Turning this piece by hand through 320 degrees has to raise a robotic mower's cutting unit by 40 mm, while the unit stays free to ride up off it. The unit weighs about 8 N and rests on one lug, 3 mm wide, that reaches out to 41 mm radius and travels between 12 and 52 mm above the piece's foot, and the piece is lowered over that lug in assembly; higher up, fixed parts inside fill 37 mm radius. Six ribs carry the foot and centre it by noses 5 mm high that reach 42.9 mm radius, and a driver plate 79 mm above it turns the piece with two dogs, 10 and 14 mm wide, on opposite sides, a quarter turn from the lug at mid height, which reach 10 mm down inside a skirt of 46.7 mm radius. It runs dry inside the sealed body; 30,000 a year.

The lug slides on this piece without oil, so it is acetal, and only a mould makes a ramp inside a drum cheaply. The ramp is a ledge 3 mm thick from 38 mm radius out to the drum's wall. While the drum is centred, it clears the inner parts by 1 mm and carries 3 mm of the lug. The unit simply lies on it and can lift away.

The noses centre the foot closely: beneath the ramp the bore starts at 43.2 mm radius, which leaves 0.3 mm of play. Starting at 43.8 mm, it would be 0.9 mm off them, and the drum could shift until the ledge all but touched the inner parts.

The ramp spans 332 degrees, a little more than the travel. The 28 degrees left over are a gap about 19 mm wide, through which the lug passes when the drum is put on.

Two notches in the upper rim match the unequal dogs, so the driver fits one way only. Their mouths flare by about 2.3 mm a side to lead the dogs in.

The mould halves meet along the ramp. The bore therefore widens upwards above it and downwards below it.

The part in CadQuery (millimetres):

```python
"""Height cam. A drum with a ramp inside that climbs 40 mm in 320 degrees. The cutting unit's lug passes the gap between the ramp's ends when the drum is put on. The drum's foot lies at z = 120."""

import math
import cadquery as cq

WALL = 3
SHUT_OFF = 4
CUT_RANGE = 40
CAM_Z = 120
CAM_R = (38, 43.4, 47)
RAMP_Z = 152
RAMP_END = 166
DETENTS = 9
DETENT_STEP = 40
DIAL_TURN = (DETENTS - 1) * DETENT_STEP
DRIVER_Z = 199
CAM_TOP_Z, DOGS, DOG_L = DRIVER_Z - 0.4, ((90, 10), (270, 14)), (4, 10)  # the driver's dogs: angle and width; length of their flanks and with the point


def tan(degrees):
    return math.tan(math.radians(degrees))


def polar(r, degrees, about=(0, 0)):
    return about[0] + r * math.cos(math.radians(degrees)), about[1] + r * math.sin(math.radians(degrees))


def across(profile, x0=-250, x1=250):
    """A side view (y, z) drawn across the mower."""
    return cq.Workplane("YZ", origin=(x0, 0, 0)).polyline(profile).close().extrude(x1 - x0)


def turned(profile):
    """A profile (radius, z) turned about z."""
    return cq.Workplane("XZ").polyline(profile).close().revolve(360, (0, 0, 0), (0, 1, 0))


def ramp_band(low, high, r0, r1):
    """What lies between two heights over the cam's ramp, and two radii."""
    angles = [RAMP_END * (k / 16 - 1) for k in range(33)]
    corners = ((r0, low), (r1, low), (r1, high), (r0, high))
    sections = [
        cq.Wire.makePolygon([cq.Vector(*polar(r, a), RAMP_Z + a * CUT_RANGE / DIAL_TURN + z) for r, z in corners], close=True)
        for a in angles
    ]
    return cq.Workplane(obj=cq.Solid.makeLoft(sections))


def under_ramp(r0, r1):
    """The room from the cam's foot to the middle of its ramp, with draft on both ends and inside."""
    sections = []
    for share in (k / 16 - 1 for k in range(33)):
        high = RAMP_Z + share * RAMP_END * CUT_RANGE / DIAL_TURN - WALL / 2
        lean = (high - CAM_Z + 1) * tan(SHUT_OFF)
        foot = (share * lean, CAM_Z - 1)
        corners = [(r0 - lean, *foot), (r1, *foot), (r1, 0, high), (r0, 0, high)]
        section = cq.Wire.makePolygon([cq.Vector(*p) for p in corners], close=True)
        sections.append(section.moved(cq.Location((0, 0, 0), (0, 0, 1), share * RAMP_END)))
    return cq.Workplane(obj=cq.Solid.makeLoft(sections))


def dog(angle, width, *flank):
    """A dog of the driver, or its notch in the cam, from the corners (beyond half the width, z) of one flank."""
    half = [(width / 2 + y, z) for y, z in flank]
    profile = [*half, *((-y, z) for y, z in reversed(half))]
    return across(profile, CAM_R[1] - 1, CAM_R[2] + 1).rotate((0, 0, 0), (0, 0, 1), angle)


(_, bore, outer), top = CAM_R, CAM_TOP_Z
lean, depth = (top - CAM_Z) * tan(0.5), DRIVER_Z - DOG_L[1] - 1

# the bore widens upwards above the ramp, and downwards beneath it, where the noses centre its foot
wide = (top - CAM_Z) * tan(0.65)
cam = turned([(bore - 0.3, CAM_Z), (outer, CAM_Z), (outer - lean, top - 0.6), (outer - lean - 0.5, top), (bore - 0.3 + wide, top)])
beneath = under_ramp(bore - 3, bore + 3)
cam = cam.union(beneath.intersect(turned([(bore - 1, CAM_Z), (bore + 1.5, CAM_Z), (bore + 1.5, top), (bore - 1, top)])))
cam = cam.cut(beneath.intersect(turned([(0, CAM_Z), (bore - 0.2, CAM_Z), (bore - 0.2 - wide, top), (0, top)])))
cam = cam.union(ramp_band(-WALL, 0, CAM_R[0], bore + 1.8))
for a, w in DOGS:
    cam = cam.cut(dog(a, w, (0.15, depth), (0.25, top - 2.5), (2.5, top), (2.5, top + 1)))

result = cam
```
